A helper walks behind the wearer of an exoskeleton and must be able to catch her. Design the grip, one for each side of the back frame; 200 are made a year.

- It stands on the rear face of an upright bar, over two 6.6 mm holes 130 mm apart that are open from the front. The bar is 18 mm thick with a 2 mm plate before it, and only 12.6 mm wide at the upper hole.
- A box beside it rises 32.5 mm above that rear face, and its lid comes within 14 mm of the bar's centreline. Fingers must close round the grip without being caught on the lid.
- Load: a pull of 500 N to the rear, at mid grip.
- No sharp edges; it is held with bare hands.

A round rod bent into a U needs no welding and has no edges in the hand. The rod is 12 mm thick, which still stands fully on the 12.6 mm bar. Treated as a simple beam over 130 mm, it carries 500 × 130 / 4 = 16 N m, or 96 MPa in a section of 170 mm³. 6061 in the T4 temper yields at about 145 MPa and bends more readily than T6.

The grip's centreline lies 58 mm out, so its inner side is 52 mm from the bar and 19.5 mm above the lid, room for fingers. Bends of 24 mm radius, twice the rod's thickness, leave 82 mm of straight grip and 118 mm clear between the legs.

Each end is tapped M6, 13 mm deep. Screws of 30 mm length from the front pass 20 mm of plate and bar and hold by 10 mm of thread. The straight legs are 34 mm long, so the threads stay clear of the bends.

CAD program (CadQuery, mm):

```python
"""Handle. z points to the rear from the bar's rear face, and y runs up the bar; the origin lies midway between the two holes."""

import cadquery as cq

SIDES = (1, -1)
PITCH = {2.5: 0.45, 3: 0.5, 4: 0.7, 5: 0.8, 6: 1, 8: 1.25, 9: 1, 10: 1}  # of each thread diameter; the handle has M6
HANDLE_SPAN = 130
HANDLE_OUT = 58
HANDLE_D = 12
HANDLE_R = 24
HANDLE_THREAD = 13


def drill_depth(size, thread):
    return thread + 2.5 * PITCH[size]


def tapped(size, thread):
    """A blind tapped hole, down from the origin."""
    core, deep = size - PITCH[size], drill_depth(size, thread)
    return (
        cq.Workplane("XZ")
        .polyline([
            (0, 0),
            (size / 2, 0),
            (size / 2, -thread),
            (core / 2, -thread),
            (core / 2, -deep),
            (0, -deep - 0.18 * core),
        ])
        .close()
        .revolve(360, (0, 0), (0, 1))
    )


path = (
    cq.Workplane("YZ")
    .moveTo(-HANDLE_SPAN / 2, 0)
    .lineTo(-HANDLE_SPAN / 2, HANDLE_OUT - HANDLE_R)
    .tangentArcPoint((-HANDLE_SPAN / 2 + HANDLE_R, HANDLE_OUT), relative=False)
    .lineTo(HANDLE_SPAN / 2 - HANDLE_R, HANDLE_OUT)
    .tangentArcPoint((HANDLE_SPAN / 2, HANDLE_OUT - HANDLE_R), relative=False)
    .lineTo(HANDLE_SPAN / 2, 0)
)

piece = cq.Workplane("XY", origin=(0, -HANDLE_SPAN / 2, 0)).circle(HANDLE_D / 2).sweep(path)

hole = tapped(6, HANDLE_THREAD).rotate((0, 0, 0), (1, 0, 0), 180)
for s in SIDES:
    piece = piece.cut(hole.translate((0, s * HANDLE_SPAN / 2, 0)))

result = piece
```
